Between a servo motor's rear bracket and encoder cover, this housing encloses the brake, carries the encoder and keeps lining dust from it, in a machine exposed to water jets; 30,000 a year are needed. Its neighbours' outline is 80 mm square, with the corners scooped out to 25.5 mm from the centre lines; x and y count from the motor's axis, x to the right seen from behind and y up. From the housing's front seam, the bracket's 73 f7 spigot, which carries an O-ring, reaches 3.5 mm in, the 66 mm brake ends at 27.45 mm and its screw heads at 29.1 mm, the encoder base sits at 32.5 mm with a 23.95 mm pilot reaching forward 2.5 mm and M3 screws at x ±29, and the cover, with a 73 H7 bore 4 mm deep, starts at 31.5 mm. Two M4 screws pass at ±(-21, 35.5), two M4 heads stand 4 mm in at ±(35.5, 21), a 3 mm dowel stands 3.25 mm in at (21, 35.5), M3 cover screws enter from behind there and at each quarter turn, and a 4.6 x 2.5 mm brake plug enters the top at 6.8 mm, under a 20 mm wide gland that ends at 11 mm.

One casting serves as brake cover, dust wall and encoder mount. A380 die casting suits the deep cup at this volume; bores and seats are then turned.

The wall's front face is at 30 mm, 0.9 mm behind the brake's screw heads, and its turned rear face at 32.5 mm seats the encoder. That leaves a 2.5 mm wall. Its 24 mm hole guides the encoder's pilot, which also closes most of the opening to dust. Bosses in front of the wall give the two encoder screws more thread and stop 0.55 mm short of the brake.

The front has a 73 H7 register. The rear has a 73 f7 spigot with an O-ring groove. Pockets of 7.4 mm clear the two M4 heads, and a 3.1 mm hole slips over the dowel to set the angle.

The outside drafts by 0.9° toward the rear, so the gland's seat is milled flat, 0.5 mm below the nominal top. The ears round the tie screws are cored, which avoids thick lumps of metal there. Left solid, the four ears round the cover screws would be 9 mm thick beside walls of 3 to 4 mm, and could turn porous where their M3 threads are cut. The three without the dowel are therefore cored from the front too, 6.6 mm wide at the mouth and 20 mm deep. These cores end 3.5 mm short of the M3 holes, so all four holes are also cored from behind for the tap drill, 2.2 mm wide at the mouth and 8 mm deep. The dowel's ear has no room for the front core, so its thread stays at risk.

The model, in CadQuery:

```python
"""Brake housing, built along z from its front seam to the rear, with y up.

HOUSING_Z, GLAND_FROM and GLAND_TO count from the motor's flange face, 68 mm in front of that seam.
"""

import cadquery as cq

SIDE = 80
SCOOP = 25.5  # from the centre lines to the walls of the corner scoops
SCOOP_R = 7
EDGE_R = 2
FRONT_L = 11
FRAME_L = 51.5
REAR_L = 5.5
HOUSING_L = 31.5
REAR_Z = FRONT_L + FRAME_L
HOUSING_Z = REAR_Z + REAR_L
SCREW_U, SCREW_V = 21, 35.5  # tie screws lie in a pinwheel, the cover's screws in its mirror image
TIE_AT = [(-SCREW_U, SCREW_V), (SCREW_V, SCREW_U), (SCREW_U, -SCREW_V), (-SCREW_V, -SCREW_U)]
COVER_AT = [(-x, y) for x, y in TIE_AT]
MOTOR_TIES, HOUSING_TIES = TIE_AT[1::2], TIE_AT[::2]  # two end on the rear bracket, two hold the brake housing as well
DOWEL_HOLE = 3.1
DOWEL_DEEP = 4
DOWEL_AT = COVER_AT[0]
CLEAR = {2.5: 2.9, 3: 3.4, 4: 4.5}  # clearance holes
STOCK = 0.5  # on machined faces
DRAFT_HOUSING = 0.9
BOSS_D = 7.5
ROOT_R = 0.5  # where ribs, bosses and spigots rise
REGISTER_D = 73  # H7
REGISTER_L = 4
SPIGOT_L = 3.5
FIT = 0.05  # off a spigot's diameter, H7/f7
GROOVE_W, GROOVE_DEEP, GROOVE_LAND = 1.4, 0.78, 0.2
LEAD = 0.3  # lead-in chamfer
YOKE_T = 4
SPOOL_WALL = 1
BRAKE_SOCKET_H = 3.6
BRAKE_LEAD_Z = YOKE_T + SPOOL_WALL + BRAKE_SOCKET_H / 2  # behind the rear bracket
BRAKE_WINDOW_W, BRAKE_WINDOW_L = 7, 3.6  # the plug goes in through the housing
WALL_Z, SEAT_Z = 30, 32.5  # the brake housing's dust wall
SEAT_D = 66
BASE_PILOT_D = 24
WING_X = 29
WINGS_AT = [(WING_X, 0), (-WING_X, 0)]
COVER_THREAD = 7
GLAND_W = 20
GLAND_FROM = 52.5
GLAND_TO = 79
GLAND_SUNK, GLAND_MARGIN, GLAND_SEAT_R = 0.5, 0.4, 2  # one flat seat across three housings, below their draft and seams
TIE_HEAD_D, TIE_HEAD_L = 7.4, 4.5  # pockets in the brake housing and the cover
TIP_Z = HOUSING_L + SPIGOT_L


def turned(points):
    """A solid of revolution about z from a closed outline of (radius, z)."""
    return cq.Workplane("XZ").polyline(points).close().revolve(360, (0, 0, 0), (0, 1, 0))


def cones(points, z, r0, r1, length):
    """Cones that rise from z, with radius r0 there and r1 at the top."""
    cone = cq.Solid.makeCone(r0, r1, length)
    return cq.Workplane(origin=(0, 0, z)).pushPoints(points).eachpoint(lambda loc: cone.moved(loc))


def pins(points, d, length, z=0):
    """Cylinders from z, to cut holes with."""
    return cq.Workplane(origin=(0, 0, z)).pushPoints(points).circle(d / 2).extrude(length)


def body_corners():
    """Corners of the body's outline."""
    quarter = [(SIDE / 2, SCOOP), (SCOOP, SCOOP), (SCOOP, SIDE / 2)]
    return [(c * x - s * y, s * x + c * y) for c, s in ((1, 0), (0, 1), (-1, 0), (0, -1)) for x, y in quarter]


def body_outline():
    corners = body_corners()
    inner = SCOOP + 1
    return (
        cq.Sketch()
        .polygon([*corners, corners[0]])
        .vertices(cq.selectors.BoxSelector((-inner, -inner, -1), (inner, inner, 1)))
        .fillet(SCOOP_R)
        .reset()
        .vertices(">X or <X or >Y or <Y")
        .fillet(EDGE_R)
        .reset()
    )


# the body narrows toward the rear
housing = (
    cq.Workplane(origin=(0, 0, -STOCK))
    .placeSketch(body_outline())
    .extrude(HOUSING_L + STOCK, taper=DRAFT_HOUSING)
)

# spigot with the O-ring's groove beside its shoulder
spigot_r = (REGISTER_D - FIT) / 2
groove_r = REGISTER_D / 2 - GROOVE_DEEP
groove_z = HOUSING_L + GROOVE_LAND
housing = housing.union(turned([
    (0, HOUSING_L),
    (spigot_r, HOUSING_L),
    (spigot_r, groove_z),
    (groove_r, groove_z),
    (groove_r, groove_z + GROOVE_W),
    (spigot_r, groove_z + GROOVE_W),
    (spigot_r, TIP_Z - 2 * LEAD),
    (spigot_r - LEAD, TIP_Z),
    (0, TIP_Z),
]))

# cavity up to the dust wall
cavity = turned([(0, -STOCK), (36.15, -STOCK), (35.2, WALL_Z), (0, WALL_Z)]).edges(">Z").fillet(1.5)
housing = housing.cut(cavity)

# bosses for the encoder's screws
housing = (
    housing.union(cones(WINGS_AT, WALL_Z - 2, BOSS_D / 2 - 0.3, BOSS_D / 2, 2))
    .edges()
    .filter(lambda e: e.geomType() == "CIRCLE" and abs(e.radius() - BOSS_D / 2) < 0.001)
    .fillet(ROOT_R)
)

# front seam and register
REGISTER_R = REGISTER_D / 2
housing = housing.cut(turned([
    (0, -5),
    (0.62 * SIDE, -5),
    (0.62 * SIDE, 0),
    (REGISTER_R + LEAD, 0),
    (REGISTER_R, LEAD),
    (REGISTER_R, REGISTER_L),
    (REGISTER_R - 1, REGISTER_L + 1),
    (0, REGISTER_L + 1),
]))

# encoder's seat and pilot bore
housing = housing.cut(turned([
    (0, 40),
    (SEAT_D / 2, 40),
    (SEAT_D / 2, SEAT_Z),
    (BASE_PILOT_D / 2 + LEAD, SEAT_Z),
    (BASE_PILOT_D / 2, SEAT_Z - LEAD),
    (BASE_PILOT_D / 2, WALL_Z - 0.5),
    (0, WALL_Z - 0.5),
]))

housing = (
    housing
    .cut(cones(TIE_AT, -STOCK, 3.3, 2.35, 27))  # the ears are cored out
    .cut(cones([p for p in COVER_AT if p != DOWEL_AT], -STOCK, 3.3, 2.6, 20 + STOCK))  # so are the cover screws' ears, but for the dowel's
    .cut(pins(MOTOR_TIES, TIE_HEAD_D, TIE_HEAD_L))
    .cut(pins(HOUSING_TIES, CLEAR[4], TIP_Z))
    .cut(pins([DOWEL_AT], DOWEL_HOLE, DOWEL_DEEP))
    .cut(pins(COVER_AT, 3, -(COVER_THREAD + 1), HOUSING_L))
    .cut(pins(WINGS_AT, 3, TIP_Z))
)

# window for the brake's plug
window = (
    cq.Workplane("XZ", origin=(0, SIDE / 2, BRAKE_LEAD_Z))
    .slot2D(BRAKE_WINDOW_W, BRAKE_WINDOW_L)
    .extrude(6)
)

# what is milled for the gland's gasket
gland_seat = (
    cq.Workplane()
    .box(GLAND_W + 2 * GLAND_MARGIN, 2 * GLAND_SUNK, GLAND_TO - GLAND_FROM + 2 * GLAND_MARGIN)
    .edges("|Y")
    .fillet(GLAND_SEAT_R)
    .translate((0, SIDE / 2, (GLAND_FROM + GLAND_TO) / 2 - HOUSING_Z))
)

result = housing.cut(window).cut(gland_seat)
```
